Hanging in fuel at the end of a 10.5 x 1 mm aluminium tube, this part carries a float arm's pivot and surrounds its gears; 20,000 a year must pass through a 31 mm opening. From the point where the tube's axis squarely crosses the pivot's, the tube ends at 15.5 mm and takes a 2 mm locking pin at 33 mm, and a 3 mm shaft on its axis needs a bearing beyond a 9.8 mm pinion that lies from 5.4 to 10.9 mm, is put in from the side and floats 0.5 mm each way. Along the pivot, a knurled 5.26 mm bearing seats its 6.8 mm flange at -4 and ends at +8.2 under a turning washer, a crown gear of 8.1 mm radius turns between -7 and -3.7, and a 3 mm rod at -10 must be stopped 75° either side of square to the tube, with 0.45 N m when the arm falls.

One acetal moulding does all this: it resists fuel, runs against the shaft and is tough, which the stops need. The mould opens along the pivot, and one slide cores the tube's socket. A domed shroud, 25 mm across with flats at 22 mm and 1.4 mm walls, covers the gears and passes the opening. A window lets the pinion in, between a pad and a collar reamed to 3.1 mm for the shaft.

Eight ribs grip the tube 0.1 mm tight over the inner 12.5 mm of the socket. Over the outer 8 mm they only guide it, and the pin's 2.2 mm hole stands there, where the press fit doesn't stretch it. The bearing's hub is braced by three webs under the dome.

Two lugs stop the rod. Either can take the arm's fall, about 40 N; the one for empty has a 3 mm root radius and a pad behind it running up to the dome.

The model, in CadQuery:

```python
"""Gear housing."""

from math import radians, sin, tan
import cadquery as cq

ARC = 150  # swing of the arm from empty to full
DRAFT = 1
SHAFT_D = 3
FUNNEL_D = 5  # leads the shaft into the collar
SPINDLE_PLAY = 0.5
PINION_L = 5.5
PINION_AT = 5.4
PAD_GAP, COLLAR_GAP = SPINDLE_PLAY, 0.5  # free at each end of the pinion
WALL = 1.4
SHROUD_D, SHROUD_FLATS, SHROUD_EDGE, SHROUD_TOP, SKIRT_Z = 25, 22, -1.5, 2.5, -5.5
SOCKET_D, SOCKET_MOUTH, SOCKET_END = 13.6, 37, 14
SOCKET_BORE, SOCKET_FLOOR, COLLAR_D, COLLAR_BORE = 11, 15.5, 6.4, 3.1  # the reamed collar is the shaft's lower bearing
RIBS, RIB_W, RIB_BORE = 8, 2.8, 10.4  # they grip the tube
GUIDE_BORE, GUIDE_L = 10.6, 8  # from the mouth to behind the pin they only guide it, so that the pin's hole is not stretched
LOCK_AT, LOCK_HOLE = 33, 2.2  # a pin, tight in the tube and clear in the socket's underside, locks the two
HOOD, HOOD_TOP = [(-20, 3.6), (-14.5, 6.7), (-10.5, 7.8), (-6.5, 8.3), (0, 3)], 3  # the collar round the pinion: x, half width
WINDOW = [(-SOCKET_END, 5.4), (-10.5, 6.4), (-7, 6.8), (-2.5, 3.5)]
HUB_D, HUB_BORE, HUB_Z, HUB_TOP, HUB_CONE = 8.4, 5.2, -4, 6, 0.3
STOP_T, STOP_W, STOP_BACK, STOP_Z = 2, 7, 9, -11
STOP_R, STOP_PAD = 3, [(10, 6), (11.8, 2)]  # where the falling arm strikes its lug: root radius, and the pad inside the wall (x, half width)
WEBS, WEB_T, WEB_Z = (-70, 0, 70), 1, -2.5  # they brace the hub under the dome
ROD_D = 3
ROD_Z = -10
COLLAR_END = PINION_AT + PINION_L + COLLAR_GAP


def symmetric(half):
    """An outline about the x axis, from its corners (x, half width)."""
    return [(x, -y) for x, y in half] + list(reversed(half))


def drafted(outline, parting, end):
    """A prism that narrows from the parting to its end."""
    return (
        cq.Workplane("XY", origin=(0, 0, parting))
        .polyline(outline).close()
        .extrude(end - parting, taper=DRAFT)
    )


def flared(outline, parting, end):
    """A prism that widens from the parting to its end."""
    return (
        cq.Workplane("XY", origin=(0, 0, end))
        .polyline(outline).close()
        .offset2D(abs(end - parting) * tan(radians(DRAFT)), "intersection")
        .extrude(parting - end, taper=DRAFT)
    )


def window():
    """The opening over the pinion."""
    outline = symmetric(WINDOW)
    return flared(outline, 0, SOCKET_D).union(flared(outline, 0, -SOCKET_D))


def shroud(inset=0):
    """The domed gear shroud with its two flats; with an inset, the room under it."""
    r, edge, top = SHROUD_D / 2 - inset, SHROUD_EDGE - inset * 0.6, SHROUD_TOP - inset
    taper = -DRAFT if inset else DRAFT
    foot = r - (edge - SKIRT_Z) * tan(radians(taper))
    body = (
        cq.Workplane("XZ")
        .polyline([(HUB_D / 2 - 1, top), (0, top), (0, SKIRT_Z), (foot, SKIRT_Z), (r, edge)])
        .radiusArc((HUB_D / 2 - 1, top), -SHROUD_D + inset)
        .close()
        .revolve(360, (0, 0), (0, 1))
    )
    w = SHROUD_FLATS / 2 - inset
    section = symmetric([(SKIRT_Z, w + foot - r), (edge, w), (top, w - 0.1)])
    flats = (
        cq.Workplane("YZ")
        .polyline([(y, z) for z, y in section]).close()
        .extrude(SHROUD_D, both=True)
    )
    return body.intersect(flats)


def stops():
    """Two lugs under skirt and socket stop the rod at empty and at full."""
    far, half_arc = 2 * SOCKET_END, radians(ARC / 2)
    apex = (ROD_D / 2 - (SKIRT_Z - ROD_Z) * tan(radians(DRAFT))) / sin(half_arc)
    side = apex - far / tan(half_arc)
    swept = (  # by the rod
        flared([(0, apex), (-far, side), (0, -far), (far, side)], SKIRT_Z, STOP_Z)
        .faces(">Z")
        .edges(cq.selectors.NearestToPointSelector((SHROUD_D / 2, 0, SKIRT_Z)))
        .fillet(STOP_R)
    )
    inner, outer = SHROUD_D / 2 - WALL + 0.1, SHROUD_D / 2 - 0.1
    lean = (SKIRT_Z - STOP_Z) * tan(radians(DRAFT))
    skirt_lug = (
        cq.Workplane("XZ")
        .polyline([(inner, SKIRT_Z), (outer, SKIRT_Z), (outer - lean, STOP_Z), (inner + lean, STOP_Z)])
        .close()
        .revolve(360, (0, 0), (0, 1))
        .intersect(
            drafted(
                [(0, -SHROUD_D), (SHROUD_D, -SHROUD_D), (SHROUD_D, STOP_BACK), (0, STOP_BACK)],
                SKIRT_Z,
                STOP_Z,
            )
        )
    )
    socket_lug = (
        cq.Workplane("XY", origin=(-SOCKET_END - STOP_T / 2 - 0.1, 0, SKIRT_Z))
        .rect(STOP_T, STOP_W)
        .extrude(STOP_Z - SKIRT_Z, taper=DRAFT)
    )
    # A pad backs the empty stop, and runs up the inside of the skirt to the dome
    pad = drafted(symmetric(STOP_PAD), SHROUD_EDGE, STOP_Z)
    return skirt_lug.union(pad).union(socket_lug).cut(swept)


socket = (
    cq.Workplane("YZ", origin=(-SOCKET_MOUTH, 0, 0))
    .circle(SOCKET_D / 2)
    .extrude(SOCKET_MOUTH - SOCKET_END)
    .faces("<X").edges().fillet(0.5)
)

web = (
    cq.Workplane("XY", origin=(SHROUD_D / 4, 0, SHROUD_TOP))
    .rect(SHROUD_D / 2, WEB_T + 0.2)
    .extrude(WEB_Z - SHROUD_TOP, taper=DRAFT)
)
room = shroud(WALL)
for angle in WEBS:
    room = room.cut(web.rotate((0, 0, 0), (0, 0, 1), angle))

housing = (
    shroud()
    .union(drafted(symmetric(HOOD), SHROUD_EDGE, HOOD_TOP))
    .union(drafted(symmetric(HOOD), SHROUD_EDGE, SKIRT_Z))
    .union(socket)
    .cut(room)
    .union(stops())
    .cut(window())
)

# Hub, and the pad and collar between which the pinion runs
r, slope = HUB_D / 2, tan(radians(DRAFT))
hub = (
    cq.Workplane("XZ")
    .polyline([(0, HUB_Z), (r + HUB_Z * slope, HUB_Z), (r, 0), (r, SHROUD_TOP), (r - HUB_CONE, HUB_TOP), (0, HUB_TOP)])
    .close()
    .revolve(360, (0, 0), (0, 1))
)
pinion_pad = (
    cq.Workplane("YZ", origin=(PAD_GAP - PINION_AT, 0, 0))
    .circle(SHAFT_D / 2 + 0.5)
    .extrude(PINION_AT - HUB_BORE / 2)
)
collar = (
    cq.Workplane("YZ", origin=(-SOCKET_FLOOR, 0, 0))
    .circle(COLLAR_D / 2)
    .extrude(SOCKET_FLOOR - COLLAR_END)
)
hub_bore = cq.Workplane("XY").circle(HUB_BORE / 2).extrude(SHROUD_D, both=True)
housing = housing.union(hub).union(pinion_pad).union(collar).cut(hub_bore)

# Socket bore with its ribs and their lead-in
depth = SOCKET_MOUTH - SOCKET_FLOOR
socket_bore = (
    cq.Workplane("YZ", origin=(-SOCKET_MOUTH, 0, 0))
    .circle(SOCKET_BORE / 2)
    .extrude(depth, taper=DRAFT / 2)
)
ribs = (
    cq.Workplane("YZ", origin=(1 - SOCKET_MOUTH, 0, 0))
    .polarArray(SOCKET_BORE / 2, 0, 360, RIBS)
    .rect(1, RIB_W)
    .extrude(depth - 1)
)
# Room for the tube between the ribs, then the funnel and bore of the collar
tube_and_shaft = (
    cq.Workplane("XY")
    .polyline([
        (-SOCKET_MOUTH, 0),
        (-SOCKET_MOUTH, SOCKET_BORE / 2 + 0.2),
        (-SOCKET_MOUTH + 2, GUIDE_BORE / 2),
        (-SOCKET_MOUTH + GUIDE_L, GUIDE_BORE / 2),
        (-SOCKET_MOUTH + GUIDE_L + 1, RIB_BORE / 2),
        (-SOCKET_FLOOR, RIB_BORE / 2),
        (-SOCKET_FLOOR, FUNNEL_D / 2),
        (-SOCKET_FLOOR + (FUNNEL_D - COLLAR_BORE) / 2, COLLAR_BORE / 2),
        (-COLLAR_END, COLLAR_BORE / 2),
        (-COLLAR_END, 0),
    ])
    .close()
    .revolve(360, (0, 0), (1, 0))
)
lock_hole = cq.Workplane("XY", origin=(-LOCK_AT, 0, 0)).circle(LOCK_HOLE / 2).extrude(-SOCKET_D)
housing = housing.cut(socket_bore).union(ribs).cut(tube_and_shaft).cut(lock_hole)

result = housing
```
